This part joins the belly of a small hovering aircraft to its two landing skids, and it is the only spring in a hard landing.

Take the line midway between the skid tubes' axes as datum. The tubes are 5 mm in diameter, 52 mm to each side, and their axes run 4 mm above the ground. The belly is a flat plate 36 mm above the datum. It takes two M3 screws, 13 mm to each side and 14 mm ahead of the datum. A battery strap, 15 mm wide and 1 mm thick, runs fore and aft under the plate, between those screws.

A level drop at 2 m/s puts 0.4 J into each of the 800 g craft's four feet, and the part must spring back. It works on grass and hard ground in dry weather. The builder needs twenty a year.

Twenty bows a year will not pay for a mould, and the raked shape with its cross sockets suits printing. PA12 is tough and bends far enough to act as the spring.

I estimate 5.3 mm of give at 100 N, so 0.4 J brings √(2 × 0.4 / 0.000053) = 123 N. The crown is 18 mm wide and 6 mm thick, and the legs narrow to 12 mm at the feet. At the pad's edge, 34.5 mm from the foot, the crown sees 123 × 34.5 / 108 = 39 MPa. It thins to 4 mm in the knee, 16.4 mm inside the foot, and there sees 123 × 16.4 / 48 = 42 MPa, so the bend is spread out. Printed PA12 breaks at about 48 MPa. A bow 12 mm wide at the top and 8 mm at the feet would give 8 mm at 100 N, and the landing would bring only √(2 × 0.4 / 0.00008) = 100 N, but it would be too weak: its crown would see 100 × 34.5 / 72 = 48 MPa, with nothing in hand, and its knee 100 × 16.4 / 32 = 51 MPa, 3 MPa over. The wider bow's 39 and 42 MPa are still close to the material's limit, and the rake adds some twist, so it needs a drop test.

Two 9 mm pads, 1.8 mm high, meet the plate. They leave 17 mm between them for the strap. The sockets are 19 mm long with a 5.2 mm bore. Their 8 mm outside reaches the ground and keeps the tubes off hard floors.

The part in FreeCAD (millimetres):

```python
"""Skid strut. A raked bow with a socket at each foot; the origin lies midway between the sockets."""

import math

import FreeCAD as App
import Part
from FreeCAD import Vector

BELLY_Z = 40  # underside of the bottom plate
M3_CLEAR = 3.4
TRACK, SKID_Z = 104, 4
SKID_D = 5
SOCKET_D, SOCKET_L, SOCKET_PLAY = 2 * SKID_Z, 19, 0.2
STRUT_RAKE = 14  # the top stands this far ahead of the sockets
STRUT_FOOT_W, STRUT_TOP_W, STRUT_T = 12, 18, 4
STRUT_KNEE_Y, STRUT_KNEE_R = 43, 14
STRUT_PAD_Y, STRUT_PAD_D, STRUT_PAD_H = 13, 9, 1.8  # the strap passes between the pads
STRUT_CROWN_T, STRUT_TAPER_Y = 6, 38  # the crown thins toward the knees and springs evenly: 123 N a foot, a landing at 2 m/s

pads = BELLY_Z - SKID_Z
top = pads - STRUT_PAD_H
mid = top - STRUT_T / 2

back = -2 * STRUT_RAKE
length = Vector(4 * STRUT_RAKE, 0, 0)
bend = math.atan2(mid, TRACK / 2 - STRUT_KNEE_Y)  # from the crown down into the leg
bend_y = STRUT_KNEE_Y - STRUT_KNEE_R * math.tan(bend / 2)
bend_z = mid - STRUT_KNEE_R


def knee(side, d, angle):
    """Point on a knee, d outside the centre line."""
    r = STRUT_KNEE_R + d
    return Vector(back, side * (bend_y + r * math.sin(angle)), bend_z + r * math.cos(angle))


def foot(side, d):
    """End of a leg, d outside the centre line."""
    return Vector(back, side * (TRACK / 2 + d * math.sin(bend)), d * math.cos(bend))


edges = []
for side, d in ((1, STRUT_T / 2), (-1, -STRUT_T / 2)):  # out along the top, back along the underside
    edges += [
        Part.LineSegment(foot(-side, d), knee(-side, d, bend)).toShape(),
        Part.Arc(knee(-side, d, bend), knee(-side, d, bend / 2), knee(-side, d, 0)).toShape(),
        Part.LineSegment(knee(-side, d, 0), knee(side, d, 0)).toShape(),
        Part.Arc(knee(side, d, 0), knee(side, d, bend / 2), knee(side, d, bend)).toShape(),
        Part.LineSegment(knee(side, d, bend), foot(side, d)).toShape(),
        Part.LineSegment(foot(side, d), foot(side, -d)).toShape(),
    ]
bow = Part.Face(Part.Wire(edges)).extrude(length)

crown = [(STRUT_PAD_Y + STRUT_PAD_D / 2, top - STRUT_CROWN_T), (STRUT_TAPER_Y, top - STRUT_T), (STRUT_TAPER_Y, mid)]
crown += [(-y, z) for y, z in reversed(crown)]
crown_face = Part.Face(Part.makePolygon([Vector(back, y, z) for y, z in crown + crown[:1]]))
strut = bow.fuse(crown_face.extrude(length)).removeSplitter()

rake = [(-STRUT_FOOT_W / 2, 0), (STRUT_FOOT_W / 2, 0), (STRUT_RAKE + STRUT_TOP_W / 2, top - STRUT_CROWN_T), (STRUT_RAKE + STRUT_TOP_W / 2, pads),
        (STRUT_RAKE - STRUT_TOP_W / 2, pads), (STRUT_RAKE - STRUT_TOP_W / 2, top - STRUT_CROWN_T)]
rake_face = Part.Face(Part.makePolygon([Vector(x, -TRACK, z) for x, z in rake + rake[:1]]))
strut = strut.common(rake_face.extrude(Vector(0, 2 * TRACK, 0)))

bosses, holes = [], []
for side in (1, -1):
    y = side * STRUT_PAD_Y
    bosses.append(Part.makeCylinder(STRUT_PAD_D / 2, STRUT_PAD_H, Vector(STRUT_RAKE, y, top)))
    holes.append(Part.makeCylinder(M3_CLEAR / 2, pads, Vector(STRUT_RAKE, y, 0)))
for side in (1, -1):
    end = Vector(-SOCKET_L / 2, side * TRACK / 2, 0)
    bosses.append(Part.makeCylinder(SOCKET_D / 2, SOCKET_L, end, Vector(1, 0, 0)))
    holes.append(Part.makeCylinder((SKID_D + SOCKET_PLAY) / 2, SOCKET_L, end, Vector(1, 0, 0)))

result = strut.multiFuse(bosses).removeSplitter().cut(holes).removeSplitter()
Part.show(result)
```
